The user reads a compass dial through this part, which turns with a hand-set ring and carries two course marks 45 degrees apart for night use. With the case's top rim as datum, the ring has an inside diameter of 47.7 mm, a ceiling 1.8 mm up with a 1.6 mm corner radius, and a 42.5 mm opening; the part is cemented into it and slides on the rim, which spans 46.1 to 47.5 mm in diameter. A fixed capsule lies 0.2 mm below rim level and must not be touched. Rain, grit and -20 to 60 °C are expected, with 50,000 needed yearly.

Clear acrylic, injection moulded, gives the view and the grooves of the course marks in one shot. The disc is 47.5 mm in diameter, which leaves 0.1 mm a side for cement, and its top edge is rounded to 1.6 mm to seat in the ring's corner.

The viewing plate is 1.2 mm thick. Below it a recess 0.6 mm deep leaves a rim about 1.4 mm wide, so only this rim slides on the case, and the plate stays well clear of the capsule. The recess has 2 degrees of draft.

The marks are sunk 0.15 mm into the underside, away from fingers and grit. Both are 0.6 mm wide; one is 10 mm long and the other 5 mm, so they can't be confused. Bare grooves in a clear plate can't be seen in the dark, so both are filled with luminous paint, flush with the underside, before the disc is cemented in. The paint is a solvent-free two-part epoxy with luminous pigment, since solvents can craze moulded acrylic. It glows only after daylight or a torch has charged it. A 0.4 mm flat on the edge makes room for the gate's scar, where the ring hides it.

The part in OpenSCAD (millimetres):

```openscad
// Window. z = 0 is the case's underside; the case's top rim, the brief's datum, is at z = CASE_H.

$fn = 192;

CASE_R = 23.75;
CASE_H = 15.7;
BEZEL_T = 0.8;
BEZEL_PLAY = 0.1;
BEZEL_TOP = 18.3;
BEZEL_BEND = 1.6;
BEZEL_BORE = 42.5;
WINDOW_T = 1.2;
CEMENT = 0.1;
GATE_FLAT = 0.4;
LINE_W = 0.3;
LINE_DEPTH = 0.15;
COURSE_LINES = [[270, 10], [315, 5]];  // angle, length
BEZEL_IN = BEZEL_TOP - BEZEL_T;
BEZEL_R = CASE_R + BEZEL_PLAY + BEZEL_T;

r = BEZEL_R - BEZEL_T - CEMENT;
RECESS_DRAFT = 2;
ARC_STEPS = 12;
eps = 0.01;

// points of an arc about c, from angle a0 to a1
function arc(c, radius, a0, a1) = [
    for (i = [0 : ARC_STEPS])
        let (a = a0 + (a1 - a0) * i / ARC_STEPS)
            c + radius * [cos(a), sin(a)]
];

module window_profile() {
    polygon(concat(
        [[0, CASE_H], [r, CASE_H]],
        arc([r - BEZEL_BEND, BEZEL_IN - BEZEL_BEND], BEZEL_BEND, 0, 90),
        [[0, BEZEL_IN]]
    ));
}

// leaves a rim that runs on the case
module recess_profile() {
    recess_r = r - WINDOW_T - GATE_FLAT / 2;
    top = BEZEL_IN - WINDOW_T;
    fillet = WINDOW_T / 3;
    cz = top - fillet;
    cx = recess_r - (cz - CASE_H) * tan(RECESS_DRAFT) - fillet / cos(RECESS_DRAFT);
    polygon(concat(
        [[-eps, CASE_H - eps], [recess_r, CASE_H - eps], [recess_r, CASE_H]],
        arc([cx, cz], fillet, RECESS_DRAFT, 90),
        [[-eps, top]]
    ));
}

module course_line(angle, length) {
    rotate([0, 0, angle])
        translate([BEZEL_BORE / 2 - length, -LINE_W, BEZEL_IN - WINDOW_T - eps])
            cube([length, 2 * LINE_W, LINE_DEPTH + eps]);
}

module window() {
    difference() {
        rotate_extrude()
            difference() {
                window_profile();
                recess_profile();
            }

        // room for the gate's scar
        translate([r - GATE_FLAT, -1.5 * r, -1.5 * r])
            cube([r, 3 * r, 3 * r]);

        // grooves, filled flush with luminous paint after moulding
        for (line = COURSE_LINES)
            course_line(line[0], line[1]);
    }
}

window();
```
